Each corner of a tracked pool robot has one of these wheels; all four are alike. Datum: the wheel's axis and inner face, z outward; mm.

- Track: 21.6 wide, inner teeth 3 deep; the band's inner face runs at radius 35, and 33 of its teeth would fill the circle.
- One wheel of the four is also driven by a gear: module 2, 20°, 35 teeth, 68 away, from z −0.7 to 8.3. Peak tooth force 250 N, torque 8.3 N m.
- Roller end: two pegs, Ø8 at x −8 and Ø10 at x 8, reaching z 8, each with a hole for a 3.5 screw. Tooth phase must match from left to right, so wrong fitting must be impossible.
- Side brush: seats at z 22; Ø4 pegs, 4 long, at x ±22; 3.5 screws at y ±12.
- It runs wet, without grease, in sand. 80,000 a year.

One set of teeth can serve both track and gear: 33 teeth of module 2 have their tips at radius 35, just where the band's inner face runs. Their roots at 30.5 mm clear the track's teeth, which reach in to 32 mm. One mould then makes all four wheels.

Acetal takes the rubbing in water without grease. The wheel is 22 mm wide, but solid teeth on a solid disc would sink and warp. I leave a rim 2.6 mm thick under the roots and a 3 mm web, with pockets from both sides and four spokes.

The two sockets differ as the pegs do, so the wheel goes on one way only. If all 8.3 N m passed through the pegs, 16 mm apart, each would press with about 520 N on 8 × 7 mm, or 9 MPa. The screws pass through the web into the pegs. Bosses on the outer side take the brush's screws and pegs.

The part in FreeCAD (millimetres):

```python
"""Wheel. z runs outward from the inner face. The same teeth carry the track and mesh with the idler gear."""

import math
import FreeCAD as App
import Part
from FreeCAD import Vector

WALL = 3
DRAFT = 0.6
BOSS = {2.9: 6, 3.5: 7.5, 4.2: 9}
PILOT = {2.9: 2.3, 3.5: 2.8, 4.2: 3.3}
CLEAR = {2.9: 3.2, 3.5: 3.9, 4.2: 4.6}
WHEEL_W = 22
WEB_Z = 8  # of a wheel, from its inner face
WHEEL_PEGS, WHEEL_PEG_DS = ((-8, 0), (8, 0)), (8, 10)  # unequal, so that a wheel goes on one way only
BRUSH_SCREWS, BRUSH_PEGS = ((0, -12), (0, 12)), ((-22, 0), (22, 0))
MODULE, PRESSURE_ANGLE, BACKLASH = 2, 20, 0.4
WHEEL_TEETH = 33
UP = Vector(0, 0, 1)


def tan(degrees):
    return math.tan(math.radians(degrees))


def polar(r, degrees):
    return Vector(r * math.cos(math.radians(degrees)), r * math.sin(math.radians(degrees)), 0)


def rounded(plan, radius, z=0, inset=0):
    """Rectangle x0, x1, y0, y1 at height z, with round corners."""
    x0, x1, y0, y1 = plan
    x0, x1, y0, y1 = x0 + inset, x1 - inset, y0 + inset, y1 - inset
    r = radius - inset
    k = r * (1 - math.sqrt(0.5))
    return Part.Wire([
        Part.LineSegment(Vector(x0 + r, y0, z), Vector(x1 - r, y0, z)).toShape(),
        Part.Arc(Vector(x1 - r, y0, z), Vector(x1 - k, y0 + k, z), Vector(x1, y0 + r, z)).toShape(),
        Part.LineSegment(Vector(x1, y0 + r, z), Vector(x1, y1 - r, z)).toShape(),
        Part.Arc(Vector(x1, y1 - r, z), Vector(x1 - k, y1 - k, z), Vector(x1 - r, y1, z)).toShape(),
        Part.LineSegment(Vector(x1 - r, y1, z), Vector(x0 + r, y1, z)).toShape(),
        Part.Arc(Vector(x0 + r, y1, z), Vector(x0 + k, y1 - k, z), Vector(x0, y1 - r, z)).toShape(),
        Part.LineSegment(Vector(x0, y1 - r, z), Vector(x0, y0 + r, z)).toShape(),
        Part.Arc(Vector(x0, y0 + r, z), Vector(x0 + k, y0 + k, z), Vector(x0 + r, y0, z)).toShape(),
    ])


def pad(plan, radius, start, end, draft=DRAFT):
    """Rounded block from z = start to end; it narrows on the way by the draft."""
    lost = abs(end - start) * tan(draft)
    return Part.makeLoft([rounded(plan, radius, start), rounded(plan, radius, end, lost)], True, True)


def pins(places, d, start, end, draft=DRAFT):
    """Round pins, for bosses or cored holes: diameter d at start, narrowing toward end by the draft."""
    height = abs(end - start)
    way = UP if end > start else -UP
    if draft:
        return [Part.makeCone(d / 2, d / 2 - height * tan(draft), height, Vector(x, y, start), way) for x, y in places]
    return [Part.makeCylinder(d / 2, height, Vector(x, y, start), way) for x, y in places]


def pitch_r(teeth, shift=0):
    return MODULE * (teeth / 2 + shift)


def gear(teeth, width, shift=0):
    """Involute teeth with round roots, a gap on the x axis; they narrow upward by the draft."""
    base, tip = pitch_r(teeth) * math.cos(math.radians(PRESSURE_ANGLE)), pitch_r(teeth, shift + 1)
    start, step = max(base, pitch_r(teeth, shift - 1)), 360 / teeth

    def involute(at):
        return math.tan(math.acos(base / at)) - math.acos(base / at)

    def half(r):
        """Half the angle that a tooth takes up at radius r."""
        return math.degrees((math.pi / 2 + 2 * shift * tan(PRESSURE_ANGLE) - BACKLASH / 2 / MODULE) / teeth + involute(pitch_r(teeth)) - involute(r))

    corner, middle, top = (polar(r, step / 2 - half(r)) for r in (start, (2 * start + tip) / 3, tip))
    bottom = polar(pitch_r(teeth, shift - 1.25), 0)
    flank = Part.Circle(corner, middle, top)
    root = Part.Circle(corner, bottom, Vector(corner.x, -corner.y, 0))
    # The flank runs on for 0.5 mm past the tip
    turn = App.Rotation(UP, math.degrees(0.5 / flank.Radius))
    beyond = flank.Center + turn.multVec(top - flank.Center)

    def gap(z, inset):
        """Outline of the gap at height z, widened by inset, with an arc around each root corner."""
        def into_tooth(p):
            return p + (flank.Center - p).normalize() * inset

        n1 = (flank.Center - corner).normalize()
        n2 = (corner - root.Center).normalize()
        upper = [into_tooth(beyond), into_tooth(middle), corner + n1 * inset,
                 corner + (n1 + n2).normalize() * inset, corner + n2 * inset]
        lower = [Vector(p.x, -p.y, 0) for p in reversed(upper)]
        points = [Vector(p.x, p.y, z) for p in upper + [bottom - Vector(inset, 0, 0)] + lower]
        edges = [Part.Arc(*points[i:i + 3]).toShape() for i in range(0, 10, 2)]
        edges.append(Part.LineSegment(points[-1], points[0]).toShape())
        return Part.Wire(edges)

    # The corner arcs need some radius at the bottom too
    cutter = Part.makeLoft([gap(0, 0.002), gap(width + 1, (width + 1) * tan(DRAFT))], True, True)
    blank = Part.makeCone(tip, tip - width * tan(DRAFT), width)
    return blank.cut([cutter.rotated(Vector(0, 0, 0), UP, k * step) for k in range(teeth)])


bore, web = 2 * (pitch_r(WHEEL_TEETH, -1.25) - 2.6), WEB_Z + WALL
wheel = gear(WHEEL_TEETH, WHEEL_W)
wheel = wheel.cut(pins([(0, 0)], bore, 0, WEB_Z) + pins([(0, 0)], bore, WHEEL_W, web))
corners = [e for e in wheel.Edges
           if e.BoundBox.ZLength < 0.01 and WEB_Z - 0.1 < e.CenterOfMass.z < web + 0.1]
wheel = wheel.makeFillet(1, corners)

# Sockets for the roller end's pegs
for peg, d in zip(WHEEL_PEGS, WHEEL_PEG_DS):
    wheel = wheel.fuse(pins([peg], d + 4.4, WEB_Z, 1)).removeSplitter()
    wheel = wheel.cut(pins([peg], d + 0.25, 1, WEB_Z))
wheel = wheel.cut(pins(WHEEL_PEGS, CLEAR[3.5], WEB_Z, web, 0))

# Spokes, and the bosses and sockets for a side brush
spoke = pad((14, bore / 2 + 0.6, -0.9, 0.9), 0.4, web - 0.5, WHEEL_W - 2)
spokes = [spoke.rotated(Vector(0, 0, 0), UP, 45 + 90 * k) for k in range(4)]
wheel = wheel.fuse(spokes + pins(BRUSH_SCREWS + BRUSH_PEGS, BOSS[3.5] + 0.5, web, WHEEL_W)).removeSplitter()
wheel = wheel.cut(pins(BRUSH_SCREWS, PILOT[3.5] + 0.1, WHEEL_W, WEB_Z + 1.5, 0.5))
wheel = wheel.cut(pins(BRUSH_PEGS, 4.3, WHEEL_W, web))

result = wheel.removeSplitter()
Part.show(result)
```
